A 0.6 kg power supply hangs on a DIN rail by this part, which also guides its latch. Distances run back from the case's rear face, heights up from its underside, in mm.
- Rail: 35 high (35.3 at most), lips 1 or 1.5 thick, their fronts at 6.5, upper edge at height 79.3. Panel at 14.
- Case: M3 threads at height 56.4 in the middle and 76.1, 9 left seen from the front. A cover flange, 0.8 thick, ends at height 8.5.
- Latch slider: plate from 5.7; four legs, 16.8 over their outsides, 5 high, tops resting at 42 and 20.2. Toes rise 5.5 above them, at 1.8 to 4.2. Travel 4 down.
- Spring holder on the case: heights 9.3 to 52.8, 4.1 deep, 23 wide narrowing to 16.8. Its upper edge is notched to a radius of 4.3 round the middle thread. With its spring, the middle 7.8 is 5.7 deep up to height 27.
- Snap-on: 60 N at the bottom edge pulls the upper lip with 60 × 79.3 / 35 − 60 = 76 N.
- Once latched, the unit can't be lifted off.
- 200,000 a year.

Two hooks must hold 76 N on the rail, and the latch needs a straight guide. The bracket is pressed from 1.21 mm DC01 steel and nickel-plated. Its flanges are trimmed after forming, so that both rail seats lie in one plane.

The recess is 35.6 mm high, which admits a rail at 35.3 mm. The hooks reach 2.7 mm behind the upper lip. If the unit is lifted, the lower shoulders meet a 35 mm rail after 0.6 mm, with 2.1 mm still hooked. The hook slot narrows to 1.6 mm for the 1.5 mm lip, and only its last 0.35 mm wedges closer. With 38 N at its tip, a hook sees 38 × 2.35 / (1.21 × 2.4² / 6) = 77 MPa; DC01 yields from about 140 MPa.

A raised hood covers the spring holder and guides the slider. Notches 11 mm long admit each leg with its toe, 10.5 mm together. The toes then run under the hood, and the notches' upper ends stop the legs.

CAD program (CadQuery, mm):

```python
"""Rail bracket."""

import cadquery as cq

CSK_D = 5.4
RAIL_LIP = 1
RAIL_TOP, RAIL_RECESS, RAIL_FLOOR, RAIL_SLOT = 79.3, 35.6, 6.5, 1.6
RAIL_BOTTOM = RAIL_TOP - RAIL_RECESS
BRACKET_T, BRACKET_R, BRACKET_W = 1.21, 0.61, 32
BRACKET_TOP, FLANGE_END, WING_END, WING_GAP = 89.5, 30, 10, 1.5
HOOK_X, HOOK_REACH, HOOK_WEDGE = 10.5, 2.7, 0.35
BRACKET_SCREWS, BRACKET_HOLE = [(9, 76.1), (0, 56.4)], 3.8
REST_Z, REST_W, REST_WINDOW = 75, 7, (7, 10)
HOOD_W, HOOD_H, HOOD_TOP, HOOD_END, HOOD_NOSE_W = 25.8, 4.3, 51, 5, 21
HOOD_SLOT, SCREW_LAND = 2, 4.1
SLIDER_T = 0.76
SLIDER_R = 0.4
SLIDER_W = 14.5
PLAY = 0.2
LEG_TOPS, LEG_W = (42, 20.2), 5
LEG_Y = SLIDER_W / 2 + SLIDER_R + SLIDER_T
TOE_L = 5.5
LEG_NOTCH = LEG_W + TOE_L + 0.5
OPENING_W = 12.4


def outline(*corners):
    """A face from corners (x, y) or (x, y, radius)."""
    points = [c[:2] for c in corners]
    face = cq.Sketch().polygon([*points, points[0]])
    for x, y, radius in (c for c in corners if len(c) == 3):
        corner = cq.selectors.NearestToPointSelector((x, y, 0))
        face = face.reset().vertices(corner).fillet(radius)
    return face.reset()


def symmetric(*corners):
    """An outline from its right half."""
    return outline(*corners, *[(-c[0], *c[1:]) for c in reversed(corners)])


def make_bracket_pressing():
    """The rail bracket as it is formed, before trimming and piercing."""
    t, y = BRACKET_T, BRACKET_W / 2
    foot, roof = HOOD_W / 2, HOOD_W / 2 - HOOD_H
    channel = (
        cq.Workplane("XY", origin=(0, 0, FLANGE_END))
        .placeSketch(outline(
            (HOOK_X, y), (0, y, t + BRACKET_R), (0, -y, t + BRACKET_R), (HOOK_X, -y),
            (HOOK_X, t - y), (t, t - y, BRACKET_R), (t, y - t, BRACKET_R), (HOOK_X, y - t),
        ))
        .extrude(BRACKET_TOP - FLANGE_END)
    )
    # wings below the flanges
    neck, wing = y - t - BRACKET_R, FLANGE_END - WING_GAP
    wings = (
        cq.Workplane("YZ")
        .placeSketch(symmetric((y, WING_END, 1.5), (y, wing, 1), (neck, wing, 0.6), (neck, FLANGE_END)))
        .extrude(t)
    )
    # hood that guides the slider, raised below a slot
    slot = (
        cq.Workplane("YZ")
        .placeSketch(symmetric((foot, 0), (foot, HOOD_TOP + HOOD_SLOT, 1.8)))
        .extrude(t)
        .pushPoints([BRACKET_SCREWS[1]])
        .circle(SCREW_LAND)
        .cutBlind(t)
    )
    root, half_height = REST_WINDOW[0] / 2, REST_WINDOW[1] / 2
    window = (
        cq.Workplane("YZ")
        .placeSketch(symmetric((root, REST_Z - half_height, 1.2), (root, REST_Z + half_height, 1.2)))
        .extrude(t)
    )
    hood = (
        cq.Workplane("XY", origin=(0, 0, HOOD_END))
        .placeSketch(outline(
            (0, -foot), (t, -foot), (t + HOOD_H, -roof, 1.2), (t + HOOD_H, roof, 1.2),
            (t, foot), (0, foot), (HOOD_H, roof), (HOOD_H, -roof),
        ))
        .extrude(HOOD_TOP - HOOD_END)
    )
    # lanced tongue: a third rest for the upper rail lip
    side = root - 2.4
    tongue = (
        cq.Workplane("XY", origin=(0, 0, REST_Z - REST_W / 2))
        .placeSketch(outline(
            (0, root), (0, side, t + BRACKET_R), (RAIL_FLOOR, side),
            (RAIL_FLOOR, side + t), (t, side + t, BRACKET_R), (t, root),
        ))
        .extrude(REST_W)
        .edges("|Y and >X")
        .fillet(2)
    )
    return channel.union(wings).cut(slot).cut(window).union(hood).union(tongue)


def hood_opening():
    """Right half of the hood's opening: ledges over the slider's toes, and a notch for each leg."""
    ledge, notch, (upper, lower) = OPENING_W / 2, LEG_Y + PLAY, LEG_TOPS
    return [
        (notch, lower - LEG_NOTCH), (notch, lower), (ledge, lower),
        (ledge, upper - LEG_NOTCH), (notch, upper - LEG_NOTCH), (notch, upper),
    ]


def rail_seat():
    """What is cut from each flange (x, z): shoulder, floor and the hook's wedge, with a relief in both corners."""
    slot, lip, tip = RAIL_FLOOR + RAIL_SLOT, RAIL_FLOOR + RAIL_LIP, RAIL_TOP - HOOK_REACH
    depth = BRACKET_T + BRACKET_R
    x0, x1 = BRACKET_T + BRACKET_R + 1, HOOK_X + 2
    z0, z1 = FLANGE_END - 1, BRACKET_TOP + 2
    plane = cq.Workplane("XZ", origin=(0, BRACKET_W / 2, 0))
    flange = plane.placeSketch(outline(
        (0, FLANGE_END), (5.6, FLANGE_END, 1.5), (HOOK_X, RAIL_BOTTOM - 6, 2), (HOOK_X, RAIL_BOTTOM - 1, 0.8),
        (slot, RAIL_BOTTOM, 1), (RAIL_FLOOR, RAIL_BOTTOM), (RAIL_FLOOR, RAIL_TOP), (lip, RAIL_TOP),
        (slot, RAIL_TOP - HOOK_WEDGE), (slot + 0.6, tip, 0.8), (HOOK_X, tip, 0.8),
        (HOOK_X, BRACKET_TOP, 3.5), (0, BRACKET_TOP),
    )).extrude(depth, both=True)
    upper_relief = (
        plane.pushPoints([(RAIL_FLOOR - 0.5, RAIL_TOP + 0.1)])
        .slot2D(3.2, 1.5, -55)
        .extrude(depth, both=True)
    )
    lower_relief = (
        plane.pushPoints([(RAIL_FLOOR - 0.1, RAIL_BOTTOM + 0.1)])
        .circle(0.7)
        .extrude(depth, both=True)
    )
    return (
        plane.pushPoints([((x0 + x1) / 2, (z0 + z1) / 2)])
        .rect(x1 - x0, z1 - z0)
        .extrude(depth, both=True)
        .cut(flange)
        .union(upper_relief)
        .union(lower_relief)
    )


t, y, seat = BRACKET_T, BRACKET_W / 2, rail_seat()
bracket = make_bracket_pressing().cut(seat).cut(seat.mirror("XZ"))

# the hood's nose clears the cover's flange
nose = (
    cq.Workplane("YZ")
    .placeSketch(symmetric((HOOD_NOSE_W / 2, HOOD_END, 1.5), (HOOD_NOSE_W / 2, WING_END)))
    .extrude(RAIL_FLOOR)
)
clearance = (
    cq.Workplane("YZ")
    .pushPoints([(0, WING_END / 2)])
    .rect(2 * y, WING_END)
    .extrude(RAIL_FLOOR)
    .cut(nose)
)
opening = cq.Workplane("YZ").placeSketch(symmetric(*hood_opening())).extrude(RAIL_FLOOR)
bracket = bracket.cut(clearance).cut(opening)

bracket = (
    bracket.copyWorkplane(cq.Workplane("YZ", origin=(t, 0, 0)))
    .pushPoints(BRACKET_SCREWS)
    .cskHole(BRACKET_HOLE, CSK_D, 90)
)

result = bracket
```
